- Seals the access plate under a robot's foot to IP65.
- Coordinates in mm from the robot's vertical axis; everything is symmetrical in x. Corners are given as (x, y, radius).
- The plate lies in a flat-floored recess: (±64, -63, 48), (±64, 24, 48), (±41, 87, 19).
- The opening in the recess's floor: (±54, -54, 42), (±54, 22, 40), (±33, 79, 10).
- Six M3 screws at (±45, -45), (±59, 8) and (±38.5, 77). Their heads are not sealed.
- A steel ring, 5.5 across and 1 thick, is bonded to the floor at each screw, and the plate seats on these rings.
- Fitted overhead or with the robot on its side, so it must not fall out of place.
- 300 a year.

Because the screw heads let water through, each screw must lie inside the sealing band, with sponge between it and the opening. The band fills the recess's floor: its outer edge stays 0.4 inside the recess's wall, its inner edge follows the opening. It is 9.6 wide at the sides, 8.6 at the rear and 7.6 at the front.

Holes of 5.5 fit over the bonded rings, which place the gasket but don't hold it up: the rings are 5.5 too, so nothing grips, and overhead a plain sponge can drop before the plate is on. The sheet therefore has a self-adhesive back: the fitter peels off its liner, sets the holes over the rings and presses the gasket onto the recess's floor. The adhesive is only about 0.05 mm thick, which the sponge takes up. Between each hole and the opening at least 1.9 mm of sponge remains.

The material is closed-cell silicone sponge, 1.5 mm thick, self-adhesive on one face. On the 1 mm rings it closes by a third at about 0.05 MPa, a pressure that small screws and a thin plate can supply.

The laser cuts it from sheet in one piece, straight from the drawing.

The model, in build123d:

```python
"""Bottom gasket."""

from build123d import *

def outline(corners):
    """A face from (x, y, radius) corners."""
    face = Face(Wire.make_polygon([c[:2] for c in corners]))
    for x, y, radius in corners:
        if radius:
            face = face.fillet_2d(radius, [face.vertices().sort_by_distance((x, y, 0))[0]])
    return face


CLEARANCE = {3: 3.4, 4: 4.5, 5: 5.5}
GASKET = 1.5  # sponge, with a self-adhesive back toward the recess's floor
GASKET_STOP = {3: 5.5, 4: 6.6}  # the rings that set the squeeze
HATCH = [(-54, -54, 42), (54, -54, 42), (54, 22, 40), (33, 79, 10), (-33, 79, 10), (-54, 22, 40)]
HATCH_SEAT = [(-64, -63, 48), (64, -63, 48), (64, 24, 48), (41, 87, 19), (-41, 87, 19), (-64, 24, 48)]
HATCH_SCREWS = [(side * x, y) for side in (-1, 1) for x, y in ((45, -45), (59, 8), (38.5, 77))]


def hatch_outline(hole=CLEARANCE[3]):
    with BuildSketch() as sketch:
        add(outline(HATCH_SEAT))
        offset(amount=-0.4)
        with Locations(*HATCH_SCREWS):
            Circle(hole / 2, mode=Mode.SUBTRACT)
    return sketch.sketch


sketch = hatch_outline(GASKET_STOP[3]) - outline(HATCH)
thickness = GASKET

with BuildPart() as part:
    extrude(sketch, thickness, dir=(0, 0, 1))

result = part.part
```
